This outer half of a jack's two-piece handle is both grip and key. Its inner end slides 31 mm into a tube with a 14.4 mm bore, and is held there by a 4 mm grooved peg, 20 mm long, pressed in 25 mm from that end. The hand pushes with up to 400 N, 74 mm outside the larger tube. The other end has to turn a release screw with 2 N m: an 8 mm stem with a 3 mm cross pin, 20 mm long, set 4.5 mm from the stem's end. Stowed length is limited to 165 mm. Expect rain, and 50,000 a year.

Two jobs, one piece of S355 tube: 14 mm outside, 1.8 mm wall, 145 mm long. The 10.4 mm bore passes over the 8 mm stem, and two opposite notches, 4.6 mm wide and 6.3 mm deep, drop over the cross pin.

The hand bends the tube with 400 N x 74 mm = 29.6 N m where it enters the larger one, which gives 158 MPa. The peg's hole, 6 mm further in, weakens it more. If the hole happens to lie on the stretched side, the stress there is about 215 MPa, still well below yield.

The 4 mm hole goes through both walls, so that the peg is gripped twice and can't tilt. It is drilled after painting, because the peg's ridges must bite bare steel. The rest is sawing and milling.

CAD program (FreeCAD, mm):

```python
"""Small handle tube."""

import FreeCAD as App
import Part
from FreeCAD import Vector

TUBE_L = 145
TUBE_T = 1.8
SMALL_D = 14
PEG_D = 4
PEG_Z = 25
SLOT_W = 4.6
NOTCH_DEPTH = 4


def make_ring(bore, outside, thickness):
    return Part.makeCylinder(outside / 2, thickness).cut(
        Part.makeCylinder(bore / 2, thickness)
    )


tube = make_ring(SMALL_D - 2 * TUBE_T, SMALL_D, TUBE_L)

r = SLOT_W / 2
z_low = TUBE_L - NOTCH_DEPTH
z_high = TUBE_L + NOTCH_DEPTH
sides = Part.makePolygon([
    Vector(-SMALL_D, r, z_low),
    Vector(-SMALL_D, r, z_high),
    Vector(-SMALL_D, -r, z_high),
    Vector(-SMALL_D, -r, z_low),
])
bottom = Part.Arc(
    Vector(-SMALL_D, -r, z_low),
    Vector(-SMALL_D, 0, z_low - r),
    Vector(-SMALL_D, r, z_low),
).toShape()
notch = Part.Face(Part.Wire(sides.Edges + [bottom])).extrude(Vector(2 * SMALL_D, 0, 0))

peg_hole = Part.makeCylinder(
    PEG_D / 2, 2 * SMALL_D, Vector(-SMALL_D, 0, PEG_Z), Vector(1, 0, 0)
)

result = tube.cut(notch).cut(peg_hole)
Part.show(result)
```
